A robot's wiring rises along its vertical first axis and twists as the turret turns. We need a support that holds it high above the turret and leads it down again.

Datum: x forward from that axis, y to the left, z up from the base's underside. The support bolts to a vertical face at y = -8, with two M10 threads at x = -270, z = 425 and 495. The rising bundle, 37 mm thick, passes at x = 5 on the left of the support and is tied near z = 695. It crosses over and goes down on the right at x = 160, 34 mm thick. Rubber edge strips 220 mm long, for 8 mm plate, will protect it; they grip 11 mm deep.

Allow 120 N from the bundle in any direction. 200 a year.

The bundle has to be held 430 mm forward of the screws and 200 mm above them, on both sides of one plane. A flat plate does that without a bend: a foot, a sloping leg and a level arm, laser-cut from 7.94 mm S235.

The arm is 60 mm high, from z = 665 to 725. A sideways pull of 120 N at the far tie bends it with about 21 N m at the nearer slots, where 44 mm of height is left: 45 MPa. Its edges are straight for more than 220 mm, so the rubber strips sit flat on both.

Two pairs of slots, 8 x 16 mm and 32 mm apart, take the ties at x = 5 and x = 160. They lie at mid-height, 11 mm clear of the strips' grip. The leg widens towards the foot, where the moment is greatest, and the two corners between the leg and the arm, and the one at the back where the foot turns into the leg, have 40 mm radii; the others have 10 mm.

CAD program (build123d, mm):

```python
"""Cable mast, drawn lying flat: x is the brief's x, y is the brief's z, and z = 0 is the side on the face at y = -8, with the thickness going to the right."""

from collections import namedtuple
from functools import cache
from math import acos, sin, tan
from build123d import *

WAYS = {"+X": Vector(1, 0, 0), "-X": Vector(-1, 0, 0), "+Y": Vector(0, 1, 0),
        "-Y": Vector(0, -1, 0), "+Z": Vector(0, 0, 1), "-Z": Vector(0, 0, -1)}
FINE = {18: 1, 22: 1.5, 25: 1.5, 30: 2}  # fine threads
PITCH = {4: 0.7, 5: 0.8, 6: 1, 8: 1.25, 10: 1.5, 12: 1.75, 14: 2, 16: 2, 20: 2.5, 24: 3} | FINE  # ISO 261
CLEARANCE = {4: 4.5, 5: 5.5, 6: 6.6, 8: 9, 10: 11, 12: 13.5, 16: 17.5, 20: 22}  # ISO 273
COUNTERBORE = {5: 10, 6: 11, 8: 15, 10: 18, 12: 20, 16: 26, 20: 33}  # DIN 974
Holes = namedtuple("Holes", "points way d depth thread sink ream", defaults=(0, None, False))
Seat = namedtuple("Seat", "at way d height void fit chamfered", defaults=(0, False, True))  # round, from its floor up; void: as cored
Mouth = namedtuple("Mouth", "at way d lead")  # the chamfer where a bore meets a face
Backface = namedtuple("Backface", "at way d rim height")  # the back of a flange, from d out to its rim
Land = namedtuple("Land", "at way corners height free past", defaults=(False, 0))  # a milled flat; free: open all round


def spot(axis, level, u=0, v=0):
    """A point at a level along an axis; u and v are the other two coordinates, in the order x, y, z."""
    return {"X": (level, u, v), "Y": (u, level, v), "Z": (u, v, level)}[axis[-1]]


def grid(us, vs, about=(0, 0)):
    return [(about[0] + u, about[1] + v) for u in us for v in vs]


def row(count, pitch, middle=0):
    return [middle + pitch * (k - (count - 1) / 2) for k in range(count)]


def oblong(u0, u1, v0, v1, radius=0):
    return [(u, v, radius) if radius else (u, v) for u, v in ((u0, v0), (u1, v0), (u1, v1), (u0, v1))]


def centred(width, height, radius=0, about=(0, 0)):
    return oblong(about[0] - width / 2, about[0] + width / 2, about[1] - height / 2, about[1] + height / 2, radius)


def cleared(pattern, way, level, size, depth, sunk=0):
    """Clearance holes for screws of a size, counterbored if sunk."""
    sink = (COUNTERBORE[size], sunk) if sunk else None
    return Holes([spot(way, level, *p) for p in pattern], way, CLEARANCE[size], depth, sink=sink)


def lead_in(seat):
    """The chamfer at the mouth of a seat that something fits into."""
    return SEAT_LEAD * (1 if seat.height > 8 else 0.5) if seat.fit and seat.chamfered else 0


SEAT_LEAD = 1
MAST_LOW, MAST_TOP, MAST_T = 665, 725, 7.94
MAST = [(-305, 400, 10), (-235, 400, 10), (-60, MAST_LOW, 40), (195, MAST_LOW, 10), (195, MAST_TOP, 10), (-120, MAST_TOP, 40), (-305, 500, 40)]
MAST_SCREWS, MAST_TIES = grid([-270], [425, 495]), {"mast up": (5, 695), "mast down": (160, 695)}
CUT = Mode.SUBTRACT


def plane_at(axis, level):
    """The sketch plane across an axis, with the coordinates that spot() takes."""
    return {"X": Plane.YZ.offset(level), "Y": Plane.XZ.offset(-level), "Z": Plane.XY.offset(level)}[axis[-1]]


def outline(corners):
    """A face through corners (u, v) or (u, v, radius)."""
    points, edges, turns = [Vector(*c[:2]) for c in corners], [], []
    for k, (corner, here) in enumerate(zip(corners, points)):
        if len(corner) < 3:
            turns.append((here, None, here))
            continue
        back, on = (points[k - 1] - here).normalized(), (points[(k + 1) % len(points)] - here).normalized()
        half = acos(back.dot(on)) / 2
        leg, rise = corner[2] / tan(half), corner[2] / sin(half) - corner[2]
        turns.append((here + back * leg, here + (back + on).normalized() * rise, here + on * leg))
    for (first, crown, last), (following, _, _) in zip(turns, turns[1:] + turns[:1]):
        if crown is not None:
            edges.append(Edge.make_three_point_arc(first, crown, last))
        if (following - last).length > 1e-6:
            edges.append(Edge.make_line(last, following))
    return Face(Wire(edges))


def pad(corners, axis, start, end, mode=Mode.ADD, edge=0, place=Location()):
    """Extrudes an outline along an axis; edge rounds both of its ends."""
    with BuildPart() as feature:
        extrude(plane_at(axis, start) * outline(corners), end - start, dir=WAYS["+" + axis])
        if edge:
            ends = feature.faces().sort_by(getattr(Axis, axis))
            fillet(ends[0].edges() + ends[-1].edges(), edge)
    add(place * feature.part, mode=mode)


def listed(cuts):
    return list(cuts.values()) if isinstance(cuts, dict) else cuts if isinstance(cuts, list) else [cuts]


def outward(way):
    return WAYS[way] if isinstance(way, str) else Vector(way)


def hole_profile(holes):
    r = holes.d / 2
    mouth = [(holes.sink[0] / 2, 1), (holes.sink[0] / 2, -holes.sink[1]), (r, -holes.sink[1])] if holes.sink else [(r, 1)]
    if holes.thread:
        core = r - PITCH[holes.d] / 2
        return [(0, 1), *mouth, (r, -holes.thread), (core, -holes.thread), (core, -holes.depth), (0, -holes.depth - 0.6 * core)]
    if holes.ream:
        mouth, r = [*mouth, (r, -holes.depth), (r - 0.25, -holes.depth)], r - 0.25
    return [(0, 1), *mouth, (r, -holes.depth - 0.5), (0, -holes.depth - 0.5 - 0.6 * r)]


def round_profile(cut):
    r = cut.d / 2
    if isinstance(cut, Backface):
        return oblong(r, cut.rim / 2 + 1, 0, cut.height + 0.5)
    if isinstance(cut, Mouth):
        return [(r - 0.5, -cut.lead - 0.5), (r + cut.lead + 0.5, 0.5), (r - 0.5, 0.5)]
    if isinstance(cut, Seat) and lead_in(cut):
        return [(0, 0), (r, 0), (r, cut.height - lead_in(cut)), (r + lead_in(cut) + 0.5, cut.height + 0.5), (0, cut.height + 0.5)]
    return oblong(0, r, 0, cut.height + 0.5 * isinstance(cut, Seat))


def machine(cuts):
    """Cuts seats, chamfers, faces and hole patterns."""
    tools = []
    for cut in listed(cuts):
        way = outward(cut.way)
        if isinstance(cut, Holes):
            drill = Solid.revolve(Plane.XZ * outline(hole_profile(cut)), 360, Axis.Z)
            tools += [Plane(p, z_dir=way).location * drill for p in cut.points]
        elif not isinstance(cut, Land):
            tools.append(Plane(cut.at, z_dir=way).location * Solid.revolve(Plane.XZ * outline(round_profile(cut)), 360, Axis.Z))
        else:
            flat = Face(outline(cut.corners).outer_wire().offset_2d(cut.past)) if cut.past else outline(cut.corners)
            tools.append(Solid.extrude(Pos(cut.at) * (plane_at(cut.way, 0) * flat), way * (cut.height + 0.5)))
    if tools:
        add(tools, mode=CUT)


@cache
def make_cable_mast():
    with BuildPart() as mast:
        pad(MAST, "Z", 0, MAST_T)
        machine(cleared(MAST_SCREWS, "+Z", MAST_T, 10, MAST_T))
        for tie in MAST_TIES.values():
            for at in grid(row(2, 32), [0], tie):
                pad(centred(8, 16, 2, at), "Z", 0, MAST_T, CUT)
    return mast.part


result = make_cable_mast()
```
